A drone's battery box, about 1.8 kg, must go on and off without tools, and one way round only. We need the piece that holds it.

Datum: the middle of the mounting; x points outboard.

- Below: three clamps on a tube along x, at x = −77, 0 and 77 mm, with flat tops and M3 screws at y = ±15.5 that end in nuts above.
- Above: the box, 195 × 134 mm, on four headed feet. In place, they stand at x = −64, y = ±38 and x = 56, y = ±34. Neck 6 mm, head 11 mm, and 2.3 mm between head and shoulder.
- The box goes down, then slides inboard. A sprung barb on it, 18 mm wide, then lies from x = 74 to 81.7 and reaches 1.5 mm below its seat; its steep side faces outboard.
- 120 a year.

Headed feet call for keyholes, and keyholes for a flat plate. The gap of 2.3 mm under the feet's shoulders sets it at 2 mm. I have it laser-cut from 6061-T6 sheet and tumbled, so that no edge scrapes the feet.

Each keyhole has an 11.6 mm opening and a 6.6 mm slot that leads 12 mm inboard. The head is past the opening after 5.8 + 5.5 = 11.3 mm, so it bears on both sides of its neck and inboard of it. The feet's uneven spacing is copied in the keyholes, and a box turned round finds no openings.

A window from x = 74 to 82 mm, 21 mm wide, catches the barb with 0.3 mm of play.

The plate measures 172 × 96 mm and stays hidden under the box. Six 3.4 mm holes take the clamps' screws. Two windows and two side notches remove over half of the sheet, and leave cross strips over the clamps and material round the keyholes. Between windows and notches the webs are only 2 mm wide, so the two outer clamps carry nearly all the load.

The model, in CadQuery:

```python
"""Battery tray."""

import cadquery as cq

PRINT_PLAY = 0.3  # on each side of a foot's neck and head in the keyhole
CLAMP_PITCH = 31
TRAY, TRAY_T, TRAY_CLAMPS = (172, 96), 2, (-77, 0, 77)
PACK_FEET = [(x, way * y) for x, y in ((-64, 38), (56, 34)) for way in (-1, 1)]  # unevenly set, so that a pack goes on one way only
PACK_NECK, PACK_HEAD, PACK_SLIDE = 6, (11, 3), 12  # each foot slides inboard in a keyhole
LATCH_W = 18
LATCH_WINDOW = (74, 82)
CLEAR = {2: 2.4, 2.5: 2.9, 3: 3.4, 4: 4.5}  # clearance holes


def both(size):
    return -size / 2, size / 2


def moved(spots, dx, dy):
    return [(x + dx, y + dy) for x, y in spots]


def rounded(spots, length, width, radius):
    return (
        cq.Workplane("XY")
        .pushPoints(spots)
        .rect(length, width)
        .extrude(TRAY_T)
        .edges("|Z")
        .fillet(radius)
    )


TRAY_CLAMP_SCREWS = [(x, y) for x in TRAY_CLAMPS for y in both(CLAMP_PITCH)]

tray = (
    rounded([(0, 0)], *TRAY, 8)
    .cut(rounded([(-38.5, 0), (38.5, 0)], 58, 54, 8))
    .cut(rounded([(0, -42), (0, 42)], 76, 26, 6))
    .cut(rounded([(sum(LATCH_WINDOW) / 2, 0)], LATCH_WINDOW[1] - LATCH_WINDOW[0], LATCH_W + 3, 1))
)

neck = PACK_NECK + 2 * PRINT_PLAY
tray = (
    tray.faces(">Z")
    .workplane(origin=(0, 0, 0))
    .pushPoints(moved(PACK_FEET, PACK_SLIDE / 2, 0))  # keyholes
    .slot2D(PACK_SLIDE + neck, neck)
    .cutThruAll()
    .faces(">Z")
    .workplane(origin=(0, 0, 0))
    .pushPoints(moved(PACK_FEET, PACK_SLIDE, 0))
    .hole(PACK_HEAD[0] + 2 * PRINT_PLAY)
    .faces(">Z")
    .workplane(origin=(0, 0, 0))
    .pushPoints(TRAY_CLAMP_SCREWS)
    .hole(CLEAR[3])
)

result = tray
```
